Two clamps, opposite each other, hold a probe card down on its seat. The needles in the card's centre push it up with 60 N, so each clamp must hold at least 30 N. The operator changes cards by hand, without tools.

Datum: the card's axis, and the top of the flange round the card as height 0.

- The card's stiffener is a flat ring with its top at -16.4 mm. Within 40 mm of the clamps' line it is free from 60 to 99 mm radius.
- The well round it has a wall at 100.2 mm radius. From there the flange runs out to 127 mm.
- A ring encloses everything at 128 mm radius. Its top is at +8 mm, and nothing should stand above it.
- At 117 mm radius a knurled M5 screw goes down through the flange into a thread. Its head is 20 mm across and 4 mm high.

Clean room, 20 to 30 °C. We build 400 clamps a year.

One hand screw has to press on a surface 16.4 mm lower and some 20 mm further in, so the clamp is a lever.

It is milled from 6061 bar in one piece, tumbled so that no sharp edge meets the fingers, and anodised.

A 3 mm plate, 63 x 48 mm, takes the screw in a 5.5 mm hole. Outside the screw a heel 1 mm high stands on the flange. Inside it a toe reaches 17.4 mm down, which is 16.4 plus the heel, so the plate lies level when both touch. Without the heel the plate would lie flat on the flange, and the toe might not press at all.

The heel is 7 mm from the screw and the toe 24 mm. For 30 N at the toe the screw must pull 30 x 31 / 7 = 133 N, easy with a 20 mm knurl. At the screw hole the plate then bends with 30 x 24 / (42.5 x 3² / 6) = 11 MPa.

Heel, plate and screw head add up to 8 mm, flush with the ring. The inner end has a slot of 30 x 14 mm.

CAD program (build123d, mm):

```python
"""Card clamp."""

from functools import cache
from build123d import *

UP = (0, 0, 1)
RIGHT = (1, 0, 0)
FRONT = (0, 1, 0)
CUT = Mode.SUBTRACT
CLEARANCE = {2.5: 2.9, 3: 3.4, 4: 4.5, 5: 5.5, 6: 6.6, 8: 9, 10: 11}


def around(half, middle=0):
    return middle - half, middle + half


HEAD_Z = (890, 910)
BOARD = 1.6
RING_LEDGE = 12
HOLDER_FLANGE = 4
CARD_SEAT_Z = 872
CLAMP_HEEL = 1
CARD_STIFFENER = (198, 12)


def rect(us, vs, radius=0):
    with BuildSketch(mode=Mode.PRIVATE) as sketch:
        with Locations((sum(us) / 2, sum(vs) / 2)):
            width, height = abs(us[1] - us[0]), abs(vs[1] - vs[0])
            RectangleRounded(width, height, radius) if radius else Rectangle(width, height)
    return sketch.sketch


def discs(d, centres=((0, 0),), bore=0):
    with BuildSketch(mode=Mode.PRIVATE) as sketch:
        with Locations(*(c[:2] for c in centres)):
            Circle(d / 2)
            if bore:
                Circle(bore / 2, mode=CUT)
    return sketch.sketch


def slot(start, end, width):
    with BuildSketch(mode=Mode.PRIVATE) as sketch:
        SlotCenterPoint((Vector(start) + Vector(end)) / 2, end, width)
    return sketch.sketch


def pad(sketch, span, axis="z", mode=Mode.ADD):
    """Extrudes a sketch between two stations of an axis. The sketch lies in x y, in x z or in y z."""
    plane, way = {"x": (Plane.YZ, RIGHT), "y": (Plane.XZ, FRONT), "z": (Plane.XY, UP)}[axis]
    start = Pos(Vector(way) * min(span)) * plane.location * sketch
    add(extrude(start, max(span) - min(span), dir=way, mode=Mode.PRIVATE), mode=mode)


def pocket(sketch, span, axis="z"):
    pad(sketch, span, axis, CUT)


CARD_DROP = HEAD_Z[1] - RING_LEDGE - CARD_SEAT_Z


@cache
def make_card_clamp():
    """It rocks on its heel, so that the thumb screw presses the toe onto the card's stiffener.
    The origin is on the screw's axis, 117 from the card's, at the plate's underside, 1 above the flange; x points away from the card's axis."""
    with BuildPart() as clamp:
        pad(rect((-54, 9), around(24), 12), (0, 3))
        pad(rect((-28, -20), around(12), 3), (BOARD + CARD_STIFFENER[1] - CARD_DROP - HOLDER_FLANGE - CLAMP_HEEL, 0))
        pad(rect((5.5, 8.5), around(10), 1), (-CLAMP_HEEL, 0))
        pocket(discs(CLEARANCE[5]), (0, 3))
        pocket(slot((-41, -8), (-41, 8), 14), (0, 3))
    return clamp.part


result = make_card_clamp()
```
